A hinged cover holds back loose fruit in a tipped bin. Its thin sheet needs stiffening by four ribs, 60 a year in all.

Take x from the hinge axis toward the cover's free edge. A square hinge beam ends at x = 30, and a flat end bar starts at x = 640; the rib joins them. The sheet lies against the rib over its whole length. The ribs are 370 to 380 mm apart.

The fruit's pressure puts up to 430 Nm on one rib at the hinge beam. When the cover is open, a moving belt passes close behind the free edge, so the rib may stand no more than 35 mm off the sheet. The hall is damp, and the cover is painted as one welded unit.

The depth limit rules out a 40 mm tube on edge, so the rib is a 40 x 30 x 3 hollow section laid flat. It stands 30 mm off the sheet and gives a seat for stitch welds that is 28 mm wide between its rounded corners.

With its rounded corners the section modulus is about 3,070 mm³. At the hinge beam 430 Nm makes 140 MPa, well within S355.

The tube is sawn square to 607 mm. With a 3 mm plate on its end it makes 610 mm, exactly the distance from beam to end bar. There are no holes or mitres. The beam covers one end, but its corner, of 8 mm radius, falls away from the rib's wall on the sheet side and leaves a gap there, 1.8 mm wide at the wall's inner face and 8 mm at its outer face. That gap must be welded full and flush before the sheet goes on, to join this wall to the beam and keep the damp out. The flat bar covers only part of the other end. Alone it would leave an opening, 34 x 15 mm, that lets the damp in to bare steel that the paint does not reach. So the plate, 37 x 27 mm with corners of 4.5 mm radius, closes that end. It lies on the tube's end, because a plate sunk into the tube would leave a pocket for water behind the bar. It is one wall smaller than the tube, so that its weld lies in the corner. It is welded all round, and the weld dressed flush, before the bar and the sheet go on. The model below shows tube and plate as one solid.

The part in CadQuery (millimetres):

```python
"""Cover rib. x = 0 is its end at the hinge beam, 30 mm from the hinge axis; the sheet lies against its face at z = -15."""

import cadquery as cq

HINGE_BEAM, RIB = (60, 60, 4), (40, 30, 3)
COVER_L = 680
CAP_T = 3  # the plate that closes the tube at the end bar


def rounded(width, height, radius):
    """A rectangle with rounded corners."""
    return cq.Sketch().rect(width, height).vertices().fillet(radius).reset()


def hollow(section, length):
    """A cold-formed hollow section along x, with corners of two walls' radius."""
    width, height, wall = section
    bore = (
        cq.Workplane("YZ")
        .placeSketch(rounded(width - 2 * wall, height - 2 * wall, wall))
        .extrude(length)
    )
    return (
        cq.Workplane("YZ")
        .placeSketch(rounded(width, height, 2 * wall))
        .extrude(length)
        .cut(bore)
    )


def make_cover_rib():
    """The tube and its end plate, which is one wall smaller so that the weld lies in the corner."""
    width, height, wall = RIB
    length = COVER_L - RIB[0] - HINGE_BEAM[0] / 2 - CAP_T
    cap = (
        cq.Workplane("YZ", origin=(length, 0, 0))
        .placeSketch(rounded(width - wall, height - wall, 1.5 * wall))
        .extrude(CAP_T)
    )
    return hollow(RIB, length).union(cap)


result = make_cover_rib()
```
